Water must not get past the front lens of a small collimator. The ring asked for here presses a seal against that lens and can be taken out for repair.

Measured from a step inside the lens cell:
- In front of the step: a thread 27 × 0.75, open to the cell's front face 6 mm away. The ring must not stand out of that face.
- Behind the step: a 25.1 mm bore. The lens's rim, 25 mm across, lies 3 mm in. Its front is convex, radius 22 mm, and bulges 3.9 mm forward of the rim.
- Seal: O-ring 22.5 × 1.5, lying on the convex face near the rim.
- The 17 mm beam must pass freely, without glare.
- Tool: tubular spanner, 24.2 mm.

Quantity: 300 a year.

The ring has to stop at a known place, or a strong hand would load the glass. So its 5 mm threaded body seats on the cell's step, and a nose 24.9 mm across reaches 1.3 mm past it to the O-ring. That leaves about 1.4 mm between nose and lens at the middle of the 1.5 mm cord, and less further in. The cord is wedged outward between the convex face, the nose and the bore.

The 21 mm bore clears the beam and lets the lens bulge into the ring: the glass passes the nose's inner edge with almost 0.5 mm to spare. The outer face ends 1 mm below the cell's front.

It is turned from aluminium and black anodised against glare. Two notches, 2.5 mm wide and 1.5 mm deep, are formed by one slot across the front and take the spanner.

The model, in CadQuery:

```python
"""Lens ring."""

import cadquery as cq

HEAD_D = 38
RING_THREAD = 27
LENS_CLEAR = 21
SPACER_D = 24.9
NOSE_L = 1.3
NOTCH_W = 2.5
NOTCH_DEPTH = 1.5
RING_L = 5

# Its notched face lies on z = 0.
result = (
    cq.Workplane("XY")
    .circle(RING_THREAD / 2)
    .extrude(RING_L)
    # The nose reaches past the cell's step; the body's end face round it seats there
    .union(cq.Workplane("XY", origin=(0, 0, RING_L)).circle(SPACER_D / 2).extrude(NOSE_L))
    .cut(cq.Workplane("XY").circle(LENS_CLEAR / 2).extrude(RING_L + NOSE_L))
    # Slots right across the end face
    .cut(cq.Workplane("XY").box(HEAD_D, NOTCH_W, 2 * NOTCH_DEPTH))
)
```
